Between the two table units of a bench robot, a removable plate covers the electrics and carries a 3 kg screw presenter. Take the machine's centreline as x 0, y rearward, and the deck's top as z 0. The units leave a gap from x −94 to 94, but their moving saddles overhang it: from x ±78 outwards they pass 2.5 mm above the deck. The front panel ends at y −248 and the rear panel's outer face is at y 200. Frame flanges at z −8 support the plate from y −170 to −140 and from 70 to 100, with M4 threads at x ±82, y 85. The presenter's M4 screws enter at x ±66.5, y −20 and 60. A technician must be able to draw the plate out to the rear under the standing bridge, after removing few screws. Yearly need: 300.

The flanges lie 8 mm below the deck's top, so an 8 mm plate comes flush without packing. In S235 it also gives the presenter's M4 screws 8 mm of thread, so no nuts are needed underneath, where the electrics are.

It is laser-cut to 187 × 447.5 mm, which leaves 0.5 mm at each side and at the front, enough to slide. The rear edge runs out over the rear panel. Only two screws hold it, both at the rear flange and countersunk, so that nothing stands up. The front simply rests on its flange. With the two screws out, the plate draws straight back.

The mill drills, countersinks and taps it, and breaks the edges on both sides, because hands hold this 5 kg plate by them. Zinc plating protects it and keeps it conductive to the frame.

The model, in CadQuery:

```python
"""Deck."""

import cadquery as cq


def both(half, middle=0):
    return (middle - half, middle + half)


CLEARANCE = {2.5: 2.9, 3: 3.4, 4: 4.5, 5: 5.5, 6: 6.6, 8: 9}
SIDE_REAR = 198
DECK_FRONT = -248
FRAME_Y = -35
CROSS_REACH = 145
CROSS_DECK_Y = -25
REAR_T = 2
DECK_GAP = 0.5
DECK_SCREW_Y = FRAME_Y + CROSS_REACH + CROSS_DECK_Y
DECK_SCREW_X = both(82)
PLATE_T = 8
Y_X = 144
Y_HALF_W = 50
FEEDER_Y = -60
FEEDER_TRAY_SCREWS = [(x, y) for x in both(66.5) for y in (40, 120)]


def deck_plate(half, screw_x):
    """Lies on the frame's flanges between the two table units. With its two screws out it draws off to the rear, and the electrics lie open from above"""
    front = DECK_FRONT + DECK_GAP
    return (
        cq.Workplane("XY", origin=(0, front, -PLATE_T))
        .box(2 * (half - DECK_GAP), SIDE_REAR + REAR_T - front, PLATE_T, centered=(True, False, False))
        .faces(">Z")
        .workplane(origin=(0, 0, 0))
        .pushPoints([(x, DECK_SCREW_Y) for x in screw_x])
        .cskHole(CLEARANCE[4], 2.24 * 4, 90)  # ISO 10642
    )


result = (
    deck_plate(Y_X - Y_HALF_W, DECK_SCREW_X)
    .faces(">Z")
    .workplane(origin=(0, 0, 0))
    .pushPoints([(x, y + FEEDER_Y) for x, y in FEEDER_TRAY_SCREWS])
    .hole(4)
)
```
